Two neighbouring mains outlets need one frame for their working parts. Sizes are in mm, from midway between them at table level.
- Outlets at x = ±27; their floors' undersides at z = 21. Pins, 4.8 thick, pass at y = ±9.5.
- Fastening posts with 2.5 holes end at z = 18, at (±47.2, ±10).
- Hollow props, 6 across, stand up to z = 6 under each outlet. Pillars, 8 across, pass at (0, ±16.5). A plug brings 150 N.
- Earth strips, 1.6 thick together, lie at z = 18.9, with 2.2 holes 11 either side of each outlet.
- Two live bars of 0.8 strip, with 2.2 holes at (±13.3, ±7.7), hang with their tops at z = 13.6. Their sprung leaves grip the pins and reach x = ±30.
- Two insulated link wires, 2.4 across, run along x below the frame, which holds them at (-18, ±17), z = 10.6.
- Each shutter slides 5.8 along x, against a 3.2 coil spring, on a round keel of 3.2, and tips 7° about it. Tipped 4°, it must lock; its wing tips are 13 out, 15 above the table when level.
- Live to earth: 3 at least. V-0; 200,000 a year.

A single plate, 1.2 mm thick, separates earthed metal above from live metal below. I mould it in PBT-GF30 V0, which stays stiff near warm contacts.

On the plate, a walled pocket of 19.6 x 26.6 mm surrounds each shutter and reaches the outlet's floor. The plug's push passes through these walls and a hollow foot to the prop. A 1.3 mm barrier parts the two poles and stiffens the plate beside the foot.

The keel runs in a 3.4 mm track between rails. At 4° a wing tip drops 13 x sin 4° = 0.9 mm, from z = 15 to 14.1, which is the top of a 0.3 mm block beside it. That is where the lock begins.

Eight 2 mm pegs pass through the strips and are heat-staked to 4.2 mm heads, so no small screws are needed. Of the four stools that meet the posts, two carry spigots and two take screws. Half a turn leaves that pattern the same.

The model, in CadQuery:

```python
"""Carrier."""

import itertools
import math
import cadquery as cq

PITCH = 54
HEIGHT = 40
RIB = 1.3
DRAFT = 0.5
HALF = PITCH / 2
PLAY = 0.2  # a side, round the spigots
WELL_DEEP = 17.5
WELL_WALL = 1.5
PIN_PITCH = 19
PIN_HOLE = 5.5
LEAD_IN = 0.5
FLOOR = HEIGHT - WELL_DEEP
UNDER_FLOOR = FLOOR - WELL_WALL
POST_X, POST_Y, POST_END = 20.2, 10, 18
POSTS = [(x * (HALF + POST_X), y * POST_Y) for x in (-1, 1) for y in (-1, 1)]  # from the middle of a row
SCREWED_POSTS, PINNED_POSTS = [p for p in POSTS if p[0] * p[1] > 0], [p for p in POSTS if p[0] * p[1] < 0]
WAIST_SCREW_Y = 43.5
PILOT, SCREW_CLEAR, MOUTH = 2.5, 3.3, 0.3
PILLAR_D = 8
CORE_D = 2.4
STRIP_T = 0.8
EARTH_DOWN = 0.5  # from the well's floor
EARTH_Z = UNDER_FLOOR - EARTH_DOWN - STRIP_T  # underside of the upper earth strip
EARTH_BAR_Z = EARTH_Z - STRIP_T
PEG_X = 11
PEG_D = 2
STAKE_D = 4.2
STAKE_H = 0.7
PLATE_TOP, PLATE_T, PLATE_R, BRIDGE_W, EAR_D = 13.8, 1.2, 19.5, 30.4, 6.4
PLATE_UNDER, PLATE_CORNER = PLATE_TOP - PLATE_T, 1
POCKET_X, POCKET_Y, STRIP_NOTCH = 9.8, 13.3, 6
SINK = 0.4  # of the pocket's floor, under the shutter's keel and wing tips
RAIL_W, RAIL_H, NOSE_GUIDE_H = 1, 0.8, 2.8
STOOL_D, SPIGOT_L = 5.8, 2.5
TROUGH_Y, TROUGH_FROM, TROUGH_TO, TROUGH_END = 14.6, 16, 32, 6
SEAT_W, SEAT_DEEP = 22.2, 1  # the raised panel between the pockets, which the contact bars lie under
FINGER_L, FINGER_H, WIRE_GRIP = 4, 4, 0.1
FINGER_X, WIRE_Y = TROUGH_FROM + FINGER_L / 2, TROUGH_Y + RIB + (CORE_D - WIRE_GRIP) / 2
PROP_D, PROP_BORE = 6, 3.4
SHUTTER_PLAY = 0.3
KEEL_R, KEEL_PLAY = 1.6, 0.1
SPRING_Z = 16.8
WING_FRONT = -3.1
WING_REAR = 2.9
BRIDGE_TOP = 18.3
LOCK_GAP, LOCK_L, LOCK_W, LOCK_H = 0.3, 2, 3.8, 0.3  # the lock catches from 4 degrees of rock, so a plug that is held askew still opens it
SPRING_D = 3.2
SPRING_FITTED = 11
SPRING_PLAY, CRADLE_L = 0.15, 0.7
SPRING_SEAT = POCKET_X - SPRING_FITTED
BAR_GAP, BAR_BEND = 2.1, 1.6  # of the live bars: the gap between a pair of leaves, and the radius inside the bends
BAR_TOP = PLATE_UNDER + SEAT_DEEP
CRANK_X = 11
CRANK_ANGLE = 13
BAR_PEG_X = 13.3
CRANK = math.radians(CRANK_ANGLE)
OUTER_WALL = BAR_GAP / 2  # the walls' inner faces
INNER_WALL = -BAR_GAP / 2 / math.cos(CRANK) - (HALF - CRANK_X - BAR_BEND * math.tan(CRANK / 2)) * math.tan(CRANK)
BAR_MIDDLE = (OUTER_WALL + INNER_WALL) / 2
LEAN = math.tan(math.radians(DRAFT))
STANDING = (True, True, False)


def both(*sizes):
    """Every choice of signs for these sizes."""
    return list(itertools.product(*((-s, s) for s in sizes)))


def up(z):
    """The workplane of what stands on the level z."""
    return cq.Workplane("XY", origin=(0, 0, z))


def at(points, body):
    """A copy of the body at each of these points."""
    return cq.Workplane("XY").newObject([body.val().translate(cq.Vector(*p)) for p in points])


def pin(d, root, tip):
    """A round boss or core pin with draft: d across on the level root, thinner on the level tip."""
    length = abs(tip - root)
    return cq.Workplane(
        obj=cq.Solid.makeCone(d / 2, d / 2 - LEAN * length, length, cq.Vector(0, 0, root), cq.Vector(0, 0, tip - root))
    )


def rib(x, y, length, width, root, tip):
    """A straight wall with draft, its length along x and its width along y."""
    plane = cq.Plane(origin=(x, y, root), xDir=(1, 0, 0), normal=(0, 0, tip - root))
    return cq.Workplane(plane).rect(length, width).extrude(abs(tip - root), taper=DRAFT)


def led_in(body, end=">Z"):
    """The solid with a chamfer round its top (">Z") or its bottom ("<Z")."""
    return body.faces(end).edges().chamfer(MOUTH)


def spring_notch():
    """The round-bottomed notch that the shutter's spring lies in, from its seat to the pocket's rear wall."""
    width = SPRING_D + 2 * SPRING_PLAY
    return (
        cq.Workplane("YZ", origin=(SPRING_SEAT, 0, SPRING_Z + SPRING_D / 2))
        .slot2D(SPRING_D + width, width, 90)
        .extrude(SPRING_FITTED)
    )


def shutter_pocket():
    """The walls, keel guides, lock blocks and spring cradle of one outlet, on the carrier's plate."""
    lean, track = LEAN * (UNDER_FLOOR - PLATE_TOP), KEEL_R + KEEL_PLAY
    mid_x, mid_y = POCKET_X + RIB / 2, POCKET_Y + RIB / 2
    pocket = (
        rib(0, 0, 2 * (POCKET_X + RIB), 2 * (POCKET_Y + RIB), PLATE_TOP, UNDER_FLOOR)
        .union(rib(0, 0, 2 * (PEG_X + PEG_D), 2 * RIB, PLATE_TOP, EARTH_BAR_Z))
        .cut(rib(0, 0, 2 * (POCKET_X + lean), 2 * (POCKET_Y + lean), UNDER_FLOOR, PLATE_TOP))
        .faces(">Z")
        .edges(cq.selectors.BoxSelector((-mid_x, -mid_y, PLATE_TOP), (mid_x, mid_y, UNDER_FLOOR + 1)))
        .chamfer(MOUTH)
    )
    # The earth strips cross the pocket through two notches.
    pocket = pocket.cut(up(EARTH_BAR_Z).box(PITCH, STRIP_NOTCH, UNDER_FLOOR - EARTH_BAR_Z, centered=STANDING))
    # Two rails keep the keel from slewing; along its nose they are tall, and guide it even when it lifts.
    rail_start = cq.Workplane("XY", origin=(-mid_x, 0, PLATE_TOP))
    rail = rail_start.box(2 * POCKET_X + RIB / 2, RAIL_W, RAIL_H, centered=(False, True, False)) if False else (
        rail_start.box(POCKET_X + mid_x, RAIL_W, RAIL_H, centered=(False, True, False))
    )
    rail = rail.union(
        cq.Workplane("XY", origin=(-mid_x, 0, PLATE_TOP)).box(
            mid_x + WING_FRONT - MOUTH - SHUTTER_PLAY, RAIL_W, NOSE_GUIDE_H, centered=(False, True, False)
        )
    )
    pocket = pocket.union(at([(0, y) for (y,) in both(track + RAIL_W / 2)], rail))
    # A cradle on the rear wall seats the spring and stops the shutter.
    pocket = pocket.union(rib(POCKET_X, 0, 2 * CRADLE_L, STRIP_NOTCH, PLATE_TOP, BRIDGE_TOP).cut(spring_notch()))
    # A tipped wing drops in front of one of these blocks.
    lock = up(PLATE_TOP).box(LOCK_L, LOCK_W + RIB / 2, LOCK_H, centered=STANDING)
    lock_x = WING_REAR + LOCK_GAP + LOCK_L / 2
    return pocket.union(at([(lock_x, y) for (y,) in both(POCKET_Y + (RIB / 2 - LOCK_W) / 2)], lock))


def pocket_sinks():
    """Where the floors of both pockets lie lower: the keel's track, and a landing for each wing's tip."""
    tracks = (
        up(PLATE_TOP)
        .pushPoints([(x - CRADLE_L / 2, 0) for (x,) in both(HALF)])
        .rect(2 * POCKET_X - CRADLE_L, 2 * (KEEL_R + KEEL_PLAY))
        .extrude(-SINK)
    )
    landings = (
        up(PLATE_TOP)
        .pushPoints([(x + (WING_FRONT + WING_REAR) / 2, y) for x, y in both(HALF, POCKET_Y - LOCK_W / 2)])
        .rect(WING_REAR - WING_FRONT + 2 * LOCK_GAP, LOCK_W)
        .extrude(-SINK)
    )
    return tracks.union(landings)


def peg(grip, staked):
    """A peg along +z through strips of this thickness: with its staked head, or as moulded, with the same volume."""
    head = led_in(up(grip).circle(STAKE_D / 2).extrude(STAKE_H))
    if staked:
        return up(0).circle(PEG_D / 2).extrude(grip).union(head)
    return led_in(up(0).circle(PEG_D / 2).extrude(grip + head.val().Volume() / (math.pi * PEG_D**2 / 4)))


def stool_holes():
    """The holes in the carrier's stools: through for a screw, blind under a spigot."""
    d = SCREW_CLEAR + 2 * LEAN * (POST_END - PLATE_UNDER)
    through = at(SCREWED_POSTS, pin(d, PLATE_UNDER, POST_END))
    return through.add(at(PINNED_POSTS, pin(d, PLATE_UNDER, POST_END - RIB)))


def make_carrier(staked=True):
    """Holds one row as a unit: shutters and earth set above its plate, all that is live below"""
    centres, poles = [(x, 0) for (x,) in both(HALF)], PIN_PITCH / 2
    seat_l, finger_y = PITCH - 2 * (POCKET_X + RIB), WIRE_Y + (CORE_D - WIRE_GRIP + RIB) / 2
    carrier = (
        up(PLATE_UNDER)
        .pushPoints(centres)
        .circle(PLATE_R)
        .extrude(PLATE_T)
        .union(up(PLATE_UNDER).rect(PITCH, BRIDGE_W).extrude(PLATE_T))
        .union(
            up(PLATE_UNDER)
            .pushPoints([(0, y) for (y,) in both(POST_Y)])
            .slot2D(2 * (HALF + POST_X) + EAR_D, EAR_D)
            .extrude(PLATE_T)
        )
        .edges("|Z")
        .filter(lambda e: abs(e.Center().y) > 1 and abs(e.Center().x) < HALF + PLATE_R)
        .fillet(PLATE_CORNER)
        .union(
            up(PLATE_UNDER)
            .center(-FINGER_X, 0)
            .rect(FINGER_L + 2 * PLATE_CORNER, 2 * finger_y + RIB)
            .extrude(PLATE_T)
            .edges("|Z")
            .fillet(PLATE_CORNER)
        )
    )
    # The raised panel between the pockets, and notches for the base's pillars.
    carrier = (
        carrier.union(rib(0, 0, seat_l + RIB, SEAT_W + 2 * PLATE_T, PLATE_TOP, PLATE_TOP + SEAT_DEEP))
        .cut(rib(0, 0, seat_l, SEAT_W, PLATE_UNDER, BAR_TOP))
        .cut(
            up(PLATE_UNDER)
            .pushPoints([(0, y) for (y,) in both(WAIST_SCREW_Y - HALF)])
            .circle(PILLAR_D / 2 + LEAD_IN)
            .extrude(PLATE_T + SEAT_DEEP)
        )
        .union(at(centres, shutter_pocket()))
    )
    # Stools that meet the cover's ring posts: two carry a spigot, two take a screw.
    carrier = (
        carrier.union(at(POSTS, pin(STOOL_D, PLATE_TOP, POST_END)))
        .union(at(PINNED_POSTS, led_in(pin(PILOT - 2 * PLAY, POST_END, POST_END + SPIGOT_L))))
        .cut(stool_holes())
    )
    # Below: a barrier between the poles, with a foot on each of the base's props, and a trough round each pair of leaves.
    carrier = (
        carrier.union(rib(0, 0, 2 * (TROUGH_TO + RIB / 2), RIB, BAR_TOP, TROUGH_END))
        .union(at(centres, pin(PROP_D, PLATE_UNDER, TROUGH_END)))
        .cut(at(centres, pin(PROP_BORE, TROUGH_END, PLATE_UNDER - SINK)))
    )
    for x, y in both((TROUGH_TO + RIB + TROUGH_FROM) / 2, TROUGH_Y + RIB / 2):
        carrier = carrier.union(rib(x, y, TROUGH_TO + RIB - TROUGH_FROM, RIB, PLATE_UNDER, TROUGH_END))
    for (x,) in both(TROUGH_TO + RIB / 2):
        carrier = carrier.union(rib(x, 0, RIB, 2 * TROUGH_Y + RIB, PLATE_UNDER, TROUGH_END))
    # Two fingers hold the link wires against the troughs.
    for (y,) in both(finger_y):
        carrier = carrier.union(led_in(rib(-FINGER_X, y, FINGER_L, RIB, PLATE_UNDER, PLATE_UNDER - FINGER_H), "<Z"))
    # The pockets' sinks, and the pin holes.
    carrier = carrier.cut(pocket_sinks()).cut(
        up(PLATE_UNDER).pushPoints(both(HALF, poles)).circle(PIN_HOLE / 2).extrude(PLATE_T)
    )
    # Four pegs for the earth set, and two for each contact bar.
    bar_peg = peg(STRIP_T, staked).rotate((0, 0, 0), (1, 0, 0), 180)
    return carrier.union(
        at([(x + dx, 0, EARTH_BAR_Z) for x, dx in both(HALF, PEG_X)], peg(2 * STRIP_T, staked))
    ).union(at([(x, y, BAR_TOP) for x, y in both(BAR_PEG_X, poles + BAR_MIDDLE)], bar_peg))


result = make_carrier()
```
